At the top of a robot's skull, a shelf ties two upright plates together and carries an inertial sensor above and two small circuit boards below, about 0.15 kg in all. From the shelf's centre, the uprights are 5 mm thick, lie 33.5 to each side and take M2.5 screws 12 mm ahead and behind; the sensor is 58 × 58 mm with M2.5 holes at ±25.5 across and ±20 along; the boards hang on standoffs with M2.5 studs 4 mm long, at ±22 across, 15 ahead and 3 behind. On the outside of each upright, the upper two standoffs of a camera board stick out 6 mm, 22 mm ahead and behind; they are hexagons of 5 mm across flats, with their axes 2.5 mm below the shelf. It moves with the head indoors, and five are needed a year.

Everything bolts to one plane, so a flat plate does it, cut by laser from 5052 aluminium sheet, tapped in a jig and painted.

The studs set the thickness. At 4 mm they have thread over their full length and don't stand up under the sensor. The same 4 mm gives the sensor's M2.5 screws their thread, so there are no nuts to hold inside the skull.

The plate is 78 × 60 mm over all. At their screws it covers both uprights with 3 mm to spare outside, and it covers the sensor with 1 mm at front and back. The screws into the uprights pass through 2.9 mm holes, and their heads stay 2.2 mm clear of the sensor.

A plain rectangle of that size would foul the camera boards' standoffs: a flat would just touch the shelf, and a corner would hold it up by 0.4 mm. So the plate is cut back by 3.5 mm on each side over the last 12 mm at front and back. There it is 71 mm wide and ends 0.5 mm inside the uprights' outer faces; the wider middle stops 1.1 mm short of the standoffs. At 71 mm all along, only 0.5 mm of metal would be left outside the uprights' screw holes.

The middle carries nothing, so a window of 36 × 40 mm takes out 15 g near the top of the neck's load. It leaves 2.7 mm beside the nearest threads.

The model, in CadQuery:

```python
"""Sensor shelf. The origin lies on the head's pitch axis: the shelf's centre is at y = 10, its underside at z = 129.5, and -y is ahead."""

import cadquery as cq

CLEARANCE = {2: 2.4, 2.5: 2.9, 3: 3.4, 4: 4.5, 5: 5.5}
PLATE = 4
SPACER_THREAD = 2.5
CARRIER_X = 31
CARRIER_T = 5
CARRIER_TOP = 129.5
CAMERA_Y = 10
REPEATER_HOLES = (44, 18)
REPEATER_Y = 4
IMU = (58, 58, 22)
IMU_BODY = 44
IMU_SCREW = (25.5, 20)
SHELF_TOP = CARRIER_TOP + PLATE


def rounded_plate(length, width, radius):
    return (
        cq.Workplane("XY", origin=(0, CAMERA_Y, CARRIER_TOP))
        .box(length, width, PLATE, centered=(True, True, False))
        .edges("|Z")
        .fillet(radius)
    )


def make_sensor_shelf():
    shelf = (
        rounded_plate(2 * (CARRIER_X + CARRIER_T - 0.5), IMU[1] + 2, 4)  # its ends keep clear of the camera boards' standoffs
        .union(rounded_plate(2 * (CARRIER_X + CARRIER_T + 3), 36, 2))  # wider around the uprights' screws
        .cut(rounded_plate(IMU_BODY - 8, IMU[1] - 18, 6))
    )
    # The clearance holes of the carriers' screws
    shelf = (
        shelf.copyWorkplane(cq.Workplane("XY", origin=(0, CAMERA_Y, SHELF_TOP)))
        .rarray(2 * (CARRIER_X + CARRIER_T / 2), 24, 2, 2)
        .hole(CLEARANCE[2.5])
    )
    # The threads of the IMU's screws
    shelf = (
        shelf.copyWorkplane(cq.Workplane("XY", origin=(0, CAMERA_Y, SHELF_TOP)))
        .rarray(2 * IMU_SCREW[0], 2 * IMU_SCREW[1], 2, 2)
        .hole(2.5)
    )
    # The threads of the repeater's spacers
    return (
        shelf.copyWorkplane(cq.Workplane("XY", origin=(0, REPEATER_Y, SHELF_TOP)))
        .rarray(*REPEATER_HOLES, 2, 2)
        .hole(SPACER_THREAD)
    )


result = make_sensor_shelf()
```
